Falling tennis balls (65.4 to 68.6 mm, 58 g) have to be led into the gap between a launcher's two wheels, by a guide that rides on the tilting head and works from 5 to 60° of elevation. With the upper wheel's axis as datum, the wheels are 110 mm across and 50 mm wide, the lower one is 154 mm below, and balls arrive from above and behind, up to 140 mm back; they must not touch the upper wheel's top. A 2 mm steel plate, which may be pierced and threaded, stands 38 mm right of the balls' plane, there are 46 mm free to the left, and nothing may reach beyond 270 mm from the tilt axis, 52 mm forward of the datum and 129 mm below it; 2,000 a year. From 114 mm below the datum down, a 30 mm beam crosses the head 59 to 89 mm back, and a tube runs forward from its left end, 29 to 44 mm left of the balls' plane. Each tread may wear by 1.5 mm, for which the lower wheel can move up by 3 mm.

Gravity can't be trusted to feed at every elevation, so the upper wheel does the work. A track round it leaves 63 mm to the new tread at mid-width, and 64.5 mm once 1.5 mm has worn off, so even the smallest ball keeps 0.9 mm of pinch and rolls. The largest gets 5.6 mm on a new tread. A gap that began at 64.5 mm would grow to 66 mm, and the smallest ball would lie 0.6 mm clear of the wheel and could stall at steep elevations. The plate's designer is asked to set the slot for the track and the two threads to suit, 1.5 mm further forward and up than for a gap of 64.5 mm. The track stops about 13 mm short of the lower tread, and a flatter tail of 330 mm radius catches balls behind it. A hood 2.8 mm or more off the tread covers the wheel's back and top. It begins 15° above the wheel's rearmost point and leaves 69.9 mm to the tail, 1.3 mm more than the largest ball; begun 3° lower, it would leave 68.2 mm and jam that ball.

Track and hood are ribs on one 2.5 mm side wall, 76 mm high to span the passage. With 0.5° of draft they taper from 3.4 to 2.1 mm, so the part leaves a two-part ABS mould without slides. The thick roots may leave sink marks on the wall's outer face, which is hidden. Tabs on the ribs' free edges enter slots in the plate, and two M4 screws sit at the bottom of deep wells.

The model, in CadQuery:

```python
"""Chute. The origin lies on the tilt axis; x runs back along the balls' line, y up across it, and z to the right, seen from in front.
The upper wheel's axis is at x = 52, y = 129. The wall lies under z = 0, and the balls' plane is z = 38."""

import math
import cadquery as cq

PASSAGE = 76
NIP = (52, 52)  # the gap lies so far behind the tilt axis, and so far above it
WHEEL_R = 55
WHEEL_GAP = 44
WHEEL_OFFSET = WHEEL_R + WHEEL_GAP / 2
WALL = 3
PLATE_T = 2
CHUTE_WALL, CHUTE_RIB, CHUTE_DRAFT, CHUTE_TAB = 2.5, 3.4, 0.5, 5  # track and hood are ribs on the wall; half the length of the hood's tabs and the whole length of the track's, in degrees
CHUTE_ROOT, CHUTE_LEDGE = CHUTE_WALL / 2, 3.5  # the radius at the foot of ribs and wells; the wall reaches so far past a rib's middle
PINCH, TRACK_ARC, TAIL_R, TAIL_ARC = 63, (26, 62), 330, 19  # over this arc the track holds the smallest ball against the upper tread, even when that has worn by 1.5
HOOD_R, HOOD_ARC, HOOD_TABS = 59.5, (105, 230), (112, 214)  # the hood begins high enough to let the largest ball through between it and the tail
WELL_BORE, WELL_WALL = 10, 2


def tan(degrees):
    return math.tan(math.radians(degrees))


def polar(r, degrees, centre=(0, 0)):
    return centre[0] + r * math.cos(math.radians(degrees)), centre[1] + r * math.sin(math.radians(degrees))


def round_wheel(r, degrees):
    """A point of the head, from the upper wheel's axis."""
    return polar(r, degrees - 90, WHEEL_CENTRES[0])


def on_tail(r, degrees):
    """A point of the head, from the centre of the chute's tail, so far on from where the tail begins."""
    return polar(r, TRACK_ARC[1] + degrees - 90, round_wheel(CHUTE_R - TAIL_R, TRACK_ARC[1]))


WHEEL_CENTRES = [(NIP[0], NIP[1] + way * WHEEL_OFFSET) for way in (1, -1)]
CHUTE_R = WHEEL_R + PINCH + (CHUTE_RIB - PASSAGE * tan(CHUTE_DRAFT)) / 2  # the middle of the track's rib
WELL_OUT = WELL_BORE / 2 + WELL_WALL
WELL_LEDGE = WELL_OUT + CHUTE_ROOT + 0.5
CHUTE_WELLS = [round_wheel(CHUTE_R + WELL_OUT - 0.5, 47), on_tail(TAIL_R + WELL_OUT - 0.5, TAIL_ARC - 4)]
CLEARANCE = {3: 3.4, 4: 4.5, 5: 5.5, 6: 6.6, 8: 8.5, 10: 10.5}


def arc_of(on, r, start, end):
    """The middle and the end of an arc, for threePointArc."""
    return on(r, (start + end) / 2), on(r, end)


def chute_tabs(width):
    """They locate the chute in the head plate, and hold the free edges of track and hood."""
    tabs = cq.Workplane("XY", origin=(0, 0, PASSAGE))
    arcs = [(HOOD_R, angle - CHUTE_TAB, angle + CHUTE_TAB) for angle in HOOD_TABS]
    arcs.append((CHUTE_R, TRACK_ARC[1] - CHUTE_TAB, TRACK_ARC[1]))
    for r, start, end in arcs:
        tabs = (
            tabs.moveTo(*round_wheel(r, start))
            .threePointArc(*arc_of(round_wheel, r, start, end))
            .offset2D(width / 2)
            .extrude(PLATE_T)
        )
    return tabs


CHUTE_TIP = CHUTE_RIB - 2 * PASSAGE * tan(CHUTE_DRAFT)  # a rib's thickness at the head plate


def chute_wells():
    """The hollows, open toward the left, at whose ends the chute's screws sit."""
    depth = CHUTE_WALL + PASSAGE - WALL
    return (
        cq.Workplane("XY", origin=(0, 0, -CHUTE_WALL))
        .pushPoints(CHUTE_WELLS)
        .circle(WELL_BORE / 2)
        .extrude(depth, taper=CHUTE_DRAFT)
    )


# the wall
chute = (
    cq.Workplane("XY")
    .moveTo(*round_wheel(CHUTE_R + CHUTE_LEDGE, TRACK_ARC[0] - 1.5))
    .threePointArc(*arc_of(round_wheel, CHUTE_R + CHUTE_LEDGE, TRACK_ARC[0] - 1.5, TRACK_ARC[1]))
    .threePointArc(*arc_of(on_tail, TAIL_R + CHUTE_LEDGE, 0, TAIL_ARC + 0.7))
    .lineTo(*round_wheel(HOOD_R + CHUTE_LEDGE, 178))
    .threePointArc(*arc_of(round_wheel, HOOD_R + CHUTE_LEDGE, 178, HOOD_ARC[1] + 3.5))
    .lineTo(*round_wheel(HOOD_R - 14, HOOD_ARC[1] + 3.5))
    .threePointArc(*arc_of(round_wheel, HOOD_R - 14, HOOD_ARC[1] + 3.5, 10))
    .lineTo(*round_wheel(CHUTE_R - 14, 5))
    .close()
    .extrude(-CHUTE_WALL)
    .pushPoints(CHUTE_WELLS)
    .circle(WELL_LEDGE)
    .extrude(-CHUTE_WALL)
)

# track, hood and wells
track = (
    cq.Workplane("XY")
    .moveTo(*round_wheel(CHUTE_R, TRACK_ARC[0]))
    .threePointArc(*arc_of(round_wheel, CHUTE_R, *TRACK_ARC))
    .threePointArc(*arc_of(on_tail, TAIL_R, 0, TAIL_ARC))
    .offset2D(CHUTE_RIB / 2)
    .extrude(PASSAGE, taper=CHUTE_DRAFT)
)
hood = (
    cq.Workplane("XY")
    .moveTo(*round_wheel(HOOD_R, HOOD_ARC[0]))
    .threePointArc(*arc_of(round_wheel, HOOD_R, *HOOD_ARC))
    .offset2D(CHUTE_RIB / 2)
    .extrude(PASSAGE, taper=CHUTE_DRAFT)
)
posts = cq.Workplane("XY").pushPoints(CHUTE_WELLS).circle(WELL_OUT).extrude(PASSAGE, taper=CHUTE_DRAFT)
chute = chute.union(track).union(hood).union(posts)

inside = chute.faces("+Z").faces("<Z").val()
chute = chute.newObject([edge for foot in inside.innerWires() for edge in foot.Edges()]).fillet(CHUTE_ROOT)

chute = chute.union(chute_tabs(CHUTE_TIP - 0.2)).cut(chute_wells())
bores = (
    cq.Workplane("XY", origin=(0, 0, PASSAGE))
    .pushPoints(CHUTE_WELLS)
    .circle(CLEARANCE[4] / 2)
    .extrude(-2 * WALL)
)

result = chute.cut(bores)
```
